A motor drives a reducer's first spur gear directly from its shaft. This part joins shaft and gear. Distances run from the motor's mounting face into the gearbox.

- Motor shaft: 15.875 mm, 52 mm long, with a 4.76 mm square key whose top is 9.96 mm from the axis. Its first 4 mm are 17 mm thick.
- Mating gear: 23 teeth, module 1.25, 20°, 12 mm wide from 27.4 to 39.4 mm, centres 28.71 mm. This part has 22 teeth.
- Ball bearing: 25 x 37 x 7 mm, from 19 to 26 mm.
- Lip seal: for a 25 mm shaft, from 6.5 to 13.5 mm.
- Room: 34 mm diameter round the gear; beyond 40.4 mm a 27 mm bore that ends at 58.4 mm.
- 4.1 N m at 1,750 rpm, half as much again for a moment; two shifts.
- The gear runs in oil, and none may reach the motor.
- Annual quantity 300.

The motor shaft reaches right through the gear, so the pinion is a sleeve with teeth on it. Its far end is closed by a 2.4 mm floor, 2 mm past the shaft's end, and oil cannot get to the motor that way. The lip seal guards the outside.

Bore, key and 25 mm journal leave little room for the teeth. Standard teeth would have roots at 24.4 mm, and the hob would run out into the journal. Shifting the profile by half a module lifts the roots to 25.6 mm, clear of it. The tips come to 31.25 mm, inside the 34 mm room.

Tooth force peaks at 1.5 x 4.1 / 0.01375 = 447 N, a light load on 12 mm of width. What counts is wear over two shifts, so 42CrMo4 is hobbed and then nitrided. Journal, seal land and bore are ground afterwards in one holding.

The keyway is blind and is sunk, because no broach can pass the closed end. Its corners are rounded 0.5 mm.

CAD program (FreeCAD, mm):

```python
"""Motor pinion."""

import math
import FreeCAD as App
import Part
from FreeCAD import Vector

SLIP = 0.03  # off a spigot or shaft that slides in
KEY_ROOM, KEYWAY_CORNER = 0.15, 0.5  # over a key's back, and the radius in a hardened hub
EDGE = 0.5
LEAD_IN = 1.2  # where the motor shaft enters the bore
LEAD_IN_W = LEAD_IN * math.tan(math.radians(30))
UNDERCUT = (2, 0.3)  # width and depth, where a ground journal meets its shoulder
QUILL_BEARING = (25, 37, 7)
QUILL_BEARING_SPLIT = 28.8
QUILL_JOURNAL_D = QUILL_BEARING[0] + 0.01  # k5
QUILL_SEAL = (25, 40, 7)
BARREL_X = 74
PRESSURE_ANGLE = 20
GEAR_MODULE = 1.25
GEAR_TEETH = 22
GEAR_W = 12
GEAR_BACKLASH = 0.06
QUILL_SHIFT = 0.5
IDLER_WASHER = (10, 16, 1)
GEAR_ROOM_L = GEAR_W + 2 * IDLER_WASHER[2]
GEAR_X = BARREL_X - GEAR_ROOM_L + IDLER_WASHER[2]  # the end of the teeth that is farther from the motor
GEAR_L = 18
BELL_L = 26
BELL_GASKET_GAP = 0.4
MOTOR_X = BARREL_X + BELL_GASKET_GAP + BELL_L
MOTOR_SHAFT_D = 15.875
MOTOR_SHAFT_L = 52
MOTOR_KEY = 4.76
MOTOR_KEY_FLOOR = 5.2
QUILL_X, QUILL_KEYWAY_END, QUILL_KEYWAY_R = MOTOR_X - 5, MOTOR_X - MOTOR_SHAFT_L, MOTOR_KEY_FLOOR + MOTOR_KEY + KEY_ROOM
QUILL_FLOOR, QUILL_END, QUILL_CORNER = QUILL_KEYWAY_END - 2, 44, 0.8


def polar(r, angle):
    return r * math.cos(math.radians(angle)), r * math.sin(math.radians(angle))


def turned(*points):
    """Revolves an outline of (radius, z) about z."""
    outline = [Vector(r, 0, z) for r, z in points]
    face = Part.Face(Part.makePolygon(outline + outline[:1]))
    return face.revolve(Vector(0, 0, 0), Vector(0, 0, 1), 360)


def drill(shape, places, d, depth):
    """Holes that go down each place's z."""
    return shape.cut([Part.makeCylinder(d / 2, depth, place - Vector(0, 0, depth)) for place in places])


def lead_in(shape, places, d):
    return shape.cut([Part.makeCone(d / 2, d / 2 + LEAD_IN_W, LEAD_IN, place - Vector(0, 0, LEAD_IN)) for place in places])


def undercut(r, z):
    """Outline points from a shoulder at z up to its ground journal."""
    width, depth = UNDERCUT
    return [(r - depth, z), (r - depth, z + width / 2), (r, z + width)]


def tip_r(teeth, shift=0):
    return GEAR_MODULE * (teeth / 2 + 1 + shift)


def spur_teeth(blank, teeth, z, shift=0):
    """Cuts involute teeth into a blank, from z up; one of them stands on +x."""
    pressure, tip = math.radians(PRESSURE_ANGLE), tip_r(teeth, shift)
    base, root = GEAR_MODULE * teeth / 2 * math.cos(pressure), tip - 2.25 * GEAR_MODULE
    at_base = (math.pi / 2 - 2 * shift * math.tan(pressure) + GEAR_BACKLASH / GEAR_MODULE) / teeth - math.tan(pressure) + pressure
    start = max(base, root + 0.4 * GEAR_MODULE)
    rolls = [(r, math.acos(min(base / r, 1))) for r in (start + (tip + EDGE - start) * k / 6 for k in range(7))]
    flanks = [[Vector(*polar(r, side * math.degrees(at_base + math.tan(roll) - roll)), z) for r, roll in rolls] for side in (-1, 1)]
    curves = []
    for flank in flanks:
        curve = Part.BSplineCurve()
        curve.interpolate(flank)
        curves.append(curve.toShape())
    outline = Part.Wire([
        curves[0],
        Part.LineSegment(flanks[0][-1], flanks[1][-1]).toShape(),
        curves[1],
        Part.Arc(flanks[1][0], Vector(root, 0, z), flanks[0][0]).toShape(),
    ])
    gap = Part.Face(outline).extrude(Vector(0, 0, GEAR_L))
    gaps = [gap.rotated(Vector(0, 0, 0), Vector(0, 0, 1), (k + 0.5) * 360 / teeth) for k in range(teeth)]
    return blank.cut(gaps)


def pinion_blank():
    """z runs toward the motor, whose mounting face lies at z = 100.4. The quill takes a NEMA 56C shaft, and is closed against the oil."""
    journal, land, tip, top = QUILL_JOURNAL_D / 2, (QUILL_SEAL[0] - SLIP) / 2, tip_r(GEAR_TEETH, QUILL_SHIFT), GEAR_X + GEAR_W
    stub, shoulder = QUILL_BEARING[0] / 2 - 0.25, BARREL_X + BELL_GASKET_GAP
    seat_end = shoulder + QUILL_BEARING[2]
    blank = turned((0, QUILL_END), (stub - 1, QUILL_END), (stub, QUILL_END + 1), (stub, GEAR_X), (tip, GEAR_X), (tip, top), (QUILL_BEARING_SPLIT / 2, shoulder), *undercut(journal, shoulder),
                   (journal, seat_end), (land, seat_end + 1), (land, QUILL_X - 1.5), (land - EDGE, QUILL_X), (0, QUILL_X))
    blank = drill(blank, [Vector(0, 0, QUILL_X)], MOTOR_SHAFT_D, QUILL_X - QUILL_FLOOR)
    blank = blank.makeFillet(QUILL_CORNER, [e for e in blank.Edges if abs(e.CenterOfMass.z - QUILL_FLOOR) < 0.01])
    return lead_in(blank, [Vector(0, 0, QUILL_X)], MOTOR_SHAFT_D)


# 4.1 N m press the flanks with 730 MPa; nitrided 42CrMo4 bears 1000 (ISO 6336-5)
pinion = spur_teeth(pinion_blank(), GEAR_TEETH, GEAR_X, QUILL_SHIFT)
blind_keyway = Part.makeBox(QUILL_KEYWAY_R, MOTOR_KEY, MOTOR_SHAFT_L, Vector(0, -MOTOR_KEY / 2, QUILL_KEYWAY_END))
blind_keyway = blind_keyway.makeFillet(KEYWAY_CORNER, blind_keyway.Edges)
pinion = pinion.cut(blind_keyway)

result = pinion
Part.show(result)
```
